This insulating body plugs a 63 A, 500 V tap-off box into live trunking and holds its contacts.

- Datum: outlet centre on the casing's face; x along the trunking, y up, z out.
- Outlet: takes a nose 20.6 × 97 mm, 30 deep. Tabs 12 × 2 mm at y −40, −20, 0, 20, 40. A prong 7 × 4 mm at y −30, 8 mm beyond the nose, opens the shutter.
- Box: floor at z 15, opening 21.1 × 97.5 mm; screw bosses at (−30, −56), (−30, 38.5), (18.5, ±30). Floor room x −56 to 23, y ±61.
- Contacts: five at x 0, four at x −29 (none at y 40). Ears 20 × 2.4 mm, z 18 to 37. Jaws 7.3 mm wide reach z −19, earth −24. Each contact end drags with 12 N.
- Shield: closes over the ears at z 37. Inside, x −52 to 12.5, y −48.7 to 31.3; within x ±12.5, up to y 48.7.
- 16 mm² leads leave the load contacts toward −x, and the earth contact.
- 6 kV impulse, 40 °C ambient.
- 20,000 yearly.

One moulding forms both plug and contact carrier, so the jaws are positioned by the same part that enters the outlet. Glass-filled PA6 V0 insulates and stays stiff near warm copper.

- **Nose:** five pockets run down into it, with walls about 2.4 mm thick. Its end is chamfered 1.2 mm to find the outlet. The prong sits off-centre, so the nose enters only one way.
- **Mouths:** 13 × 2.8 mm for the 12 × 2 mm tabs, with 1.2 mm funnels. Ribs about 8.2 mm apart keep the 7.3 mm jaws in line with them.
- **Ears:** they slide from the front into grooves 20.6 × 3 mm at the mouth. Shoulders at x 0 and the deck at x −29 take the 12 N when a blade is pushed in; the shield holds the ears when the box is plugged on.
- **Cells:** every pole has its own, with at least 2.6 mm of plastic to the next. The load cells are open toward −x for their leads.
- **Deck:** 3 mm thick, flat on the box's floor, with four 4 mm screw holes.

The part in CadQuery (millimetres):

```python
"""Contact housing. The outlet's centre is at x 134 here: take off 134 for the brief's x. y and z are the brief's."""

import cadquery as cq

BACK = 12
WALL = 3
FLOOR = BACK + WALL
PITCH = 20
POLES, EARTH_Y = [-40 + PITCH * k for k in range(4)], 40  # N, L3, L2, L1
SUPPLY_X, LOAD_X = 134, 105
NOSE, NOSE_END, NOSE_FLOOR, DECK, DECK_END = (123.7, 144.3, -48.5, 48.5), -30, -27, FLOOR + 3, 156.5
LEAF_T = 1.2
JAW_ROOT = 8
EAR = 10
EAR_TOP = 37
CELL_X, CELL_Y, FORK_GUIDE = 8.1, 8.7, 4.05  # from a fork's middle to its cell's walls, and to the ribs that centre it
LOW, HIGH = NOSE[2], POLES[-1] + CELL_Y + 2.4
BLOCK = (SUPPLY_X - 12.3, SUPPLY_X + 12.3, LOW, NOSE[3])
GUARD_X = 79.5
DUCT_X = 96
HOUSING_SCREWS = [(104, -56), (104, 38.5), (152.5, -30), (152.5, 30)]
CLEAR = 4


def pad(x0, x1, y0, y1, z0, z1, draft=0.0):
    """A rectangle at z0, drawn to z1 and narrowing by its draft."""
    plane = cq.Plane(((x0 + x1) / 2, (y0 + y1) / 2, z0), (1, 0, 0), (0, 0, z1 - z0))
    return cq.Workplane(plane).rect(x1 - x0, y1 - y0).extrude(abs(z1 - z0), taper=draft)


def grown(box, by):
    return box[0] - by, box[1] + by, box[2] - by, box[3] + by


def cell(y):
    return max(y - CELL_Y, LOW + 2.2), min(y + CELL_Y, NOSE[3] - 2.2)


def fork_guides(x, y, z0, z1):
    """Two ribs that run from z0 to z1, up or down, and centre a fork's mouth."""
    side = [(FORK_GUIDE, z0), (FORK_GUIDE + 0.15, z0 + 0.8 * (z1 - z0)), (FORK_GUIDE + 1.2, z1)]
    gap = (
        cq.Workplane("YZ", origin=(x - 6, 0, 0))
        .polyline([(y + d, z) for d, z in side] + [(y - d, z) for d, z in side[::-1]])
        .close()
        .extrude(2.4)
    )
    return pad(x - 5.8, x - 3.8, *cell(y), z0, z1, 0.6).cut(gap)


def make_housing():
    """Five pockets run down into the nose."""
    housing = pad(*NOSE, FLOOR, NOSE_END, 0.5).faces("<Z").edges().chamfer(1.2)
    # prong: keys the nose and opens the outlet's shutter
    housing = housing.union(
        pad(SUPPLY_X - 3.5, SUPPLY_X + 3.5, POLES[0] + 8, POLES[0] + 12, NOSE_END, NOSE_END - 8, 2)
    )
    deck = pad(GUARD_X - 0.5, DECK_END, HOUSING_SCREWS[0][1] - 4.5, HOUSING_SCREWS[1][1] + 4.5, FLOOR, DECK)
    housing = housing.union(deck.edges("|Z").fillet(3))
    deck = pad(BLOCK[0] - 3, DECK_END, 0, BLOCK[3] + 3, FLOOR, DECK)
    housing = housing.union(deck.edges("|Z").fillet(3))
    housing = housing.union(pad(*BLOCK, DECK, EAR_TOP, 0.5))
    housing = housing.union(pad(DUCT_X, LOAD_X + EAR + 2.3, LOW, HIGH, DECK, EAR_TOP, 0.5))

    for y in POLES:
        housing = housing.cut(pad(DUCT_X - 1, LOAD_X + CELL_X, *cell(y), EAR_TOP, DECK, 0.5))
        housing = housing.union(pad(LOAD_X - EAR - 2.2, LOAD_X - EAR + 4, y - 3.3, y + 3.3, DECK, DECK + 3, 1))

    for y in POLES + [EARTH_Y]:
        housing = housing.cut(pad(SUPPLY_X - CELL_X, SUPPLY_X + CELL_X, *cell(y), EAR_TOP, NOSE_FLOOR, 0.5))
        housing = housing.union(fork_guides(SUPPLY_X, y, NOSE_FLOOR, JAW_ROOT - 16))
        mouth = (SUPPLY_X - 6.5, SUPPLY_X + 6.5, y - 1.4, y + 1.4)  # for the outlet's tabs, 2 x 12
        housing = housing.cut(pad(*mouth, NOSE_END, NOSE_FLOOR))
        housing = housing.cut(pad(*grown(mouth, 1.2), NOSE_END, NOSE_END + 1.2, 45))

    for x, y in [(SUPPLY_X, EARTH_Y)] + [(x, y) for x in (SUPPLY_X, LOAD_X) for y in POLES]:
        housing = housing.cut(
            pad(x - EAR - 0.3, x + EAR + 0.3, y - LEAF_T - 0.3, y + LEAF_T + 0.3, EAR_TOP, DECK, 0.5)
        )

    # the earth lead leaves here
    housing = housing.cut(pad(BLOCK[0] - 1, SUPPLY_X, EARTH_Y - 3.5, BLOCK[3] + 1, EAR_TOP, DECK + 3, 0.5))
    screws = (
        cq.Workplane("XY", origin=(0, 0, FLOOR))
        .pushPoints(HOUSING_SCREWS)
        .circle(CLEAR / 2)
        .extrude(DECK - FLOOR)
    )
    return housing.cut(screws)


result = make_housing()
```
